- Joins a compass lid to its hinge knuckle, takes the push of the opening spring and stops the lid at 110 degrees.
- Datum: the hinge axis, lid shut; heights are above it, "inward" is towards the case's centre, 21.7 mm away.
- Lid: outside radius 22.35 mm. Its notch has a roof 2.02 mm up and an inner edge of 36 mm radius, bowed inward to 2.4 mm from the axis.
- Lid knuckle: 2 mm in diameter, 5.8 mm long, central on the axis.
- Case knuckles: 1.9 mm in diameter, from 3.0 to 8.1 mm either side; they must pass freely.
- Spring tab: 1.4 mm wide, pushes up with 16 N at 1.7 mm inward and is held 0.5 mm up.
- Stop on the case: an upright flat 0.3 mm outward, reaching 2 mm below the axis.
- No iron or steel; 20,000 a year.

The piece is a flat plate with a few grooves, so I blank it from 1.52 mm brass strip and mill the rest. That thickness fills the height from the notch's roof down to the tab's level, 0.5 mm above the axis, and gives the tab a flat to slide on.

The plate is 15 mm long and follows the notch's inner curve and the lid's outer one. A 2 mm groove seats the lid knuckle for brazing. Beside it the groove widens to 2.2 mm, which clears the case knuckles by 0.15 mm.

A heel 5.8 mm wide reaches 1.5 mm beyond the axis. Its lower face is milled at 20 degrees to the underside, so that at 110 degrees it lies flat on the upright stop and not on an edge.

The part in FreeCAD (millimetres):

```python
"""Lid bearer. Fills the lid's notch and covers the spring's tab. Its groove seats the lid's knuckle; its heel lies flat on the case's stop.

Drawn with the lid shut: x runs outward from the case's centre and z up from the plate's underside, so the hinge axis is at x = 21.7, z = -0.5.
HINGE_Z, BEARER_Z and LAND_Z are heights above the case's bottom.
"""

import FreeCAD as App
import Part
from FreeCAD import Vector

LID_R = 22.35
LID_OPEN = 110
HINGE_X = 21.7
HINGE_Z = 9
LID_KNUCKLE_D = 2
LID_KNUCKLE_L = 5.8
RELIEF_D = 2.2
BEARER_T, BEARER_X, BEARER_Z, BEARER_L = 1.52, 19.3, 9.5, 15
BAY_R = 36
HEEL_X, LAND_X, LAND_Z = 23.2, 22, 7  # the open lid's stop


def hinge_bay(x):
    """The disc that reaches in to x at the hinge."""
    return Part.makeCylinder(BAY_R, BEARER_T, Vector(x + BAY_R, 0, 0))


PIN_IN_BEARER = Vector(HINGE_X, 0, HINGE_Z - BEARER_Z)
Y_AXIS = Vector(0, 1, 0)

heel = Part.makeBox(
    HEEL_X - HINGE_X, LID_KNUCKLE_L, BEARER_T, Vector(HINGE_X, -LID_KNUCKLE_L / 2, 0)
)
bearer = (
    Part.makeCylinder(LID_R, BEARER_T)
    .common(hinge_bay(BEARER_X))
    .common(Part.makeBox(2 * HEEL_X, BEARER_L, BEARER_T, Vector(-HEEL_X, -BEARER_L / 2, 0)))
    .fuse(heel)
    .removeSplitter()
)

groove = Part.makeCylinder(
    LID_KNUCKLE_D / 2, LID_KNUCKLE_L, PIN_IN_BEARER - Y_AXIS * (LID_KNUCKLE_L / 2), Y_AXIS
)
relief = Part.makeCylinder(
    RELIEF_D / 2, BEARER_L, PIN_IN_BEARER - Y_AXIS * (LID_KNUCKLE_L / 2), -Y_AXIS
)

land = (
    Part.makeBox(
        BEARER_T,
        BEARER_L,
        HINGE_Z - LAND_Z,
        Vector(LAND_X - HINGE_X - BEARER_T, -BEARER_L / 2, LAND_Z - HINGE_Z),
    )
    .rotated(Vector(0, 0, 0), Y_AXIS, -LID_OPEN)
    .translated(PIN_IN_BEARER)
)

result = (
    bearer.cut(groove)
    .cut(relief)
    .cut(relief.mirror(Vector(0, 0, 0), Y_AXIS))
    .cut(land)
    .removeSplitter()
)
Part.show(result)
```
